The second gear of a servo sits directly over a fixed tower that hides the motor's pinion. This is its large wheel. Datum: underside of its teeth, on its axis.

1. It is driven by an 11-tooth steel pinion (30 HRC), module 0.3, 20°, shift +0.4, 8.55 mm away, with full teeth up to z = 1.75. Backlash 0.06 mm, of which the pinion gives 0.015.
2. The tower is 7 mm across at the base and reaches z = 4.2.
3. It turns a second pinion, 11 teeth, same module and shift, on the same axis. That pinion's end teeth are turned to 3.77 mm over z = 4.2 to 5.8; full teeth follow above.
4. Another pinion, 5.9 mm across, turns 8.55 mm away from z = 1.8 up. A wheel passes overhead at z = 6.1.
5. Stall torque is 0.09 N m, at up to 840 rpm unloaded.
6. Low cost ranks above wear life. 50,000 a year.

The teeth have to run low, beside the tower, while the pinion they drive starts above it. So the wheel becomes a bell: teeth at the bottom, a sleeve over the tower and a roof that grips the pinion.

Centres of 8.55 mm at module 0.3 call for 57 teeth in all, so 46 here, with a shift of -0.4. The tooth force is 0.09 / 0.0069 = 13 N on a 1.5 mm face. Brass carries that and cuts quickly without heat treatment. Its flanks will bed in at stall and wear before the steel does, which the cost priority accepts.

The sleeve is 7.6 mm inside, 0.3 mm clear of the tower, and 9.2 mm outside, about 1 mm clear of the neighbouring pinion. The 1.5 mm roof has a broached toothed hole, 3.75 mm over the tips, so the pinion's end presses in by 0.02 mm and drives through its teeth. A countersink on top leads it in.

The part in CadQuery (millimetres):

```python
"""Wheel 2."""

import math
import cadquery as cq

LEAD_IN = 0.3  # chamfer at seats and spigots
PRESSURE_ANGLE = 20
# Gears: module, number of teeth, shift, thinning
PINION_1, WHEEL_2 = (0.3, 11, 0.4, 0.015), (0.3, 46, -0.4, 0.045)
PINION_2 = PINION_1


def tip_d(module, count, shift):
    return module * (count + 2 + 2 * shift)


def root_d(module, count, shift):
    return module * (count - 2.5 + 2 * shift)


DECK_BUSH_Z = 25.5  # the face that gear 1 lies on
SMALL_STUB = 3.75, 3.15  # d, bore: the wheel's toothed hole stops at bore, clear of the hob's root fillet
STUB_FLANK_PLAY = 0.01
STUB_PROUD = 0.1
STUB_CHAMFER = 0.1
STUB_SINK_ANGLE = 120
WHEEL_1_T = 1
WHEEL_2_T = 1.5
OUTPUT_WHEEL_T = 4
WHEEL_GAP = 0.3
BELL_D, BELL_BORE, BELL_ROOF = 9.2, 7.6, 1.5
WHEEL_1_Z = DECK_BUSH_Z + STUB_PROUD
WHEEL_2_Z = WHEEL_1_Z + WHEEL_1_T + WHEEL_GAP
PINION_3_Z = WHEEL_2_Z + WHEEL_2_T + WHEEL_GAP
WHEEL_3_Z = PINION_3_Z + OUTPUT_WHEEL_T + WHEEL_GAP
BELL_H = WHEEL_3_Z - WHEEL_GAP - WHEEL_2_Z


def socket(d, depth, lead_in):
    """A hole up from z = 0, d across, with a chamfer at its mouth."""
    r = d / 2
    return (
        cq.Workplane("XZ")
        .polyline([(0, 0), (r + lead_in, 0), (r, lead_in), (r, depth), (0, depth)])
        .close()
        .revolve(360, (0, 0), (0, 1))
    )


def teeth(gear, outside=None):
    """Outline of an involute gear with a tooth on +X; outside turns the tips down."""
    module, count, shift, thinning = gear
    pressure = math.radians(PRESSURE_ANGLE)
    pitch_r = module * count / 2
    root_r = root_d(module, count, shift) / 2
    tip_r = (outside or tip_d(module, count, shift)) / 2
    base_r = pitch_r * math.cos(pressure)
    thickness = module * (math.pi / 2 + 2 * shift * math.tan(pressure)) - thinning
    foot_r = max(base_r, root_r)
    middle_r = (foot_r + tip_r) / 2

    def flank(r, side, k):
        roll = math.acos(min(base_r / r, 1))
        half = thickness / 2 / pitch_r + math.tan(pressure) - pressure - math.tan(roll) + roll
        return polar(r, k * 360 / count + side * math.degrees(half))

    outline = cq.Workplane("XY").moveTo(*flank(root_r, -1, 0))
    for k in range(count):
        if root_r < foot_r:
            outline = outline.lineTo(*flank(foot_r, -1, k))
        outline = (
            outline.threePointArc(flank(middle_r, -1, k), flank(tip_r, -1, k))
            .threePointArc(polar(tip_r, k * 360 / count), flank(tip_r, 1, k))
            .threePointArc(flank(middle_r, 1, k), flank(foot_r, 1, k))
        )
        if root_r < foot_r:
            outline = outline.lineTo(*flank(root_r, 1, k))
        outline = outline.threePointArc(polar(root_r, (k + 0.5) * 360 / count), flank(root_r, -1, k + 1))
    return outline.close()


def polar(r, degrees):
    return r * math.cos(math.radians(degrees)), r * math.sin(math.radians(degrees))


def stub_hole(gear, stub, height):
    """The toothed hole for a pinion's stub: tight on the tips, just clear of the flanks, and well clear of the roots."""
    module, count, shift, thinning = gear
    d, bore = stub
    hole = teeth((module, count, shift, thinning - STUB_FLANK_PLAY), d).extrude(height)
    return hole.union(cq.Workplane("XY").circle(bore / 2).extrude(height))


def stub_sink(stub, mouth):
    """The countersink that leads a stub in, downward from the height mouth."""
    d, _ = stub
    r = d / 2 + STUB_CHAMFER
    depth = r / math.tan(math.radians(STUB_SINK_ANGLE / 2))
    return (
        cq.Workplane("XZ")
        .polyline([(0, mouth), (r, mouth), (0, mouth - depth)])
        .close()
        .revolve(360, (0, 0), (0, 1))
    )


# The bell that stands over the pinion tower
bell = cq.Workplane("XY").circle(BELL_D / 2).extrude(BELL_H).faces(">Z").edges().chamfer(LEAD_IN)

result = (
    teeth(WHEEL_2)
    .extrude(WHEEL_2_T)
    .union(bell)
    .cut(socket(BELL_BORE, BELL_H - BELL_ROOF, LEAD_IN))
    .cut(stub_hole(PINION_2, SMALL_STUB, BELL_H))
    .cut(stub_sink(SMALL_STUB, BELL_H))
)
```
